This is the only control on a window cleaning robot. A finger presses it, often wet, and it works a small switch beneath. Heights are from the top of the switch's circuit board.

- Switch: plunger top at 5.0 mm on the button's centre, 0.25 mm travel, 5 N.
- Surround: a frame, underside at 6.4 mm, top at 11.7 mm. Its opening is 19.4 x 32.4 mm at the underside, with corners clipped by 5 x 6 mm and rounded to 5.8 mm, and narrows upward by 1 degree a side.
- Four legs of the surround, 2.2 mm thick, stand at 12.0 mm either side of the centre and 8.7 mm up and down.
- The button must not fall out when the robot hangs or lies upside down, and must stay above the surround when pressed.
- It goes in from below, before the board.
- 50,000 a year.

A frame guides the button and a switch carries it, so one hollow ABS moulding will do. It is painted to match the cover.

The body follows the opening with 0.2 mm of play all round and the same 1 degree of draft. Its top lies at 12.3 mm, 0.6 mm above the surround, so 0.35 mm of that is left after the 0.25 mm stroke if the finger presses squarely on the middle. Pressed off the middle, the button tips on the edge of its stem until the far end of the flange meets the surround. With 0.4 mm of play there, its near end would go down 0.25 + 14.2 x 0.65 / 18.4 = 0.75 mm, and end below the surround. So the play is only 0.1 mm: the near end goes down 0.25 + 14.2 x 0.35 / 18.4 = 0.52 mm, and stays 0.08 mm above the surround. That is little, so the flange's top and the stem's end are trimmed in the mould to the switches as they come. That suits the average switch only. One that stands 0.1 mm lower, or travels 0.1 mm further, lets the near end down by another 0.1 x (1 + 14.2 / 18.4) = 0.18 mm, to 0.1 mm below the surround. So the surround's designer is asked to lower its top by 0.2 mm, to 11.5 mm, which would leave 0.1 mm even then; until that is done, some buttons can miss the need when pressed at one end. The top isn't raised further instead, because the robot could then press its own switch when laid upside down.

A 1 mm flange at the foot, 21.2 mm wide, is too big for the opening and keeps the button in. It lies 0.1 mm under the surround, and clears the legs by about 0.3 mm.

Walls are 1.3 mm and the roof is 1.8 mm, because a ring and bar are sunk 0.5 to 0.6 mm into it as a mark. A 2.6 mm stem reaches down from the roof to the plunger. Nothing but the switch ends the stroke, so a hard press goes straight into it; that is the price of a short, simple button.

The part in CadQuery (millimetres):

```python
"""Button. Heights are from the glass that the robot cleans; the top of the switch's board lies at 56.6."""

import math
import cadquery as cq

DRAFT = 1
BUTTON = (10.9, 17.4, 5.6, 6.8, 7)
SURROUND_W = 1.3
SURROUND_FLANGE_Z = 63
BUTTON_TOP_Z = 68.9
BUTTON_RING_R, BUTTON_BAR_L, BUTTON_GROOVE_R, BUTTON_GROOVE_DEPTH = 4.6, 5.6, 1.4, 0.5
BOARD_T = 1.6
KEY_BOARD_Z = 55
SWITCH_H = 5
BUTTON_PLAY = 0.1  # between flange and surround; over 0.2 would let a press at one end tip that end below the surround


def tan(degrees):
    return math.tan(math.radians(degrees))


KEY_TOP_Z = KEY_BOARD_Z + BOARD_T


def post(d, z0, z1, draft):
    """A round post from z0 to z1. It is d across at z1, and wider toward z0 by the draft."""
    high = abs(z1 - z0)
    return cq.Solid.makeCone(
        d / 2 + high * tan(draft), d / 2, high, cq.Vector(0, 0, z0), cq.Vector(0, 0, z1 - z0)
    )


def octagon(sizes, inset):
    """The corners of a long rectangle with clipped corners."""
    w, l, clip_x, clip_y, _ = sizes
    slant = math.degrees(math.atan(clip_x / clip_y))
    end, side = w - clip_x - inset * tan((90 - slant) / 2), l - clip_y - inset * tan(slant / 2)
    right = [(end, inset - l), (w - inset, -side), (w - inset, side), (end, l - inset)]
    return right + [(-x, -y) for x, y in right]


def lozenge(sizes, y, inset, z):
    corners = [cq.Vector(px, py + y, z) for px, py in octagon(sizes, inset)]
    plan = cq.Face.makeFromWires(cq.Wire.makePolygon(corners, close=True))
    return plan.fillet2D(sizes[4] - inset, plan.Vertices()).outerWire()


def button_prism(inset, z0, z1):
    """The button's outline from z0 up to z1, narrowing by the draft."""
    bottom, top = [lozenge(BUTTON, 0, inset + (z - z0) * tan(DRAFT), z) for z in (z0, z1)]
    bottom_spline = bottom.transformGeometry(cq.Matrix())
    return cq.Workplane(obj=cq.Solid.makeLoft([bottom_spline, top], True))


flange_z, roof_z = SURROUND_FLANGE_Z - BUTTON_PLAY - 1, BUTTON_TOP_Z - 1.8
groove_z = BUTTON_TOP_Z + BUTTON_GROOVE_R - BUTTON_GROOVE_DEPTH

ring = cq.Solid.makeTorus(
    BUTTON_RING_R, BUTTON_GROOVE_R, cq.Vector(0, 0, groove_z), cq.Vector(0, 0, 1)
)

# the bar that crosses the ring's near side
diagonal = BUTTON_GROOVE_R * math.sqrt(0.5)
bar = (
    cq.Workplane(origin=(0, 0, groove_z - 0.1))
    .moveTo(0, -BUTTON_BAR_L - BUTTON_GROOVE_R)
    .threePointArc((diagonal, -BUTTON_BAR_L - diagonal), (BUTTON_GROOVE_R, -BUTTON_BAR_L))
    .lineTo(BUTTON_GROOVE_R, 0)
    .threePointArc((diagonal, diagonal), (0, BUTTON_GROOVE_R))
    .close()
    .revolve(360, (0, 0, 0), (0, 1, 0))
)

button = (
    cq.Workplane(origin=(0, 0, flange_z))
    .add(lozenge(BUTTON, 0, 0.3, flange_z))
    .toPending()
    .extrude(1)
    .union(button_prism(SURROUND_W + 0.1, flange_z + 1, BUTTON_TOP_Z))
    .faces(">Z")
    .edges()
    .chamfer(0.4)
    .cut(button_prism(SURROUND_W + 1.4, flange_z, roof_z))
    .cut(cq.Workplane(obj=ring))
    .cut(bar)
)

# stem that rests on the switch, which ends the stroke
stem = cq.Workplane(obj=post(2.6, roof_z, KEY_TOP_Z + SWITCH_H, DRAFT))

result = button.union(stem)
```
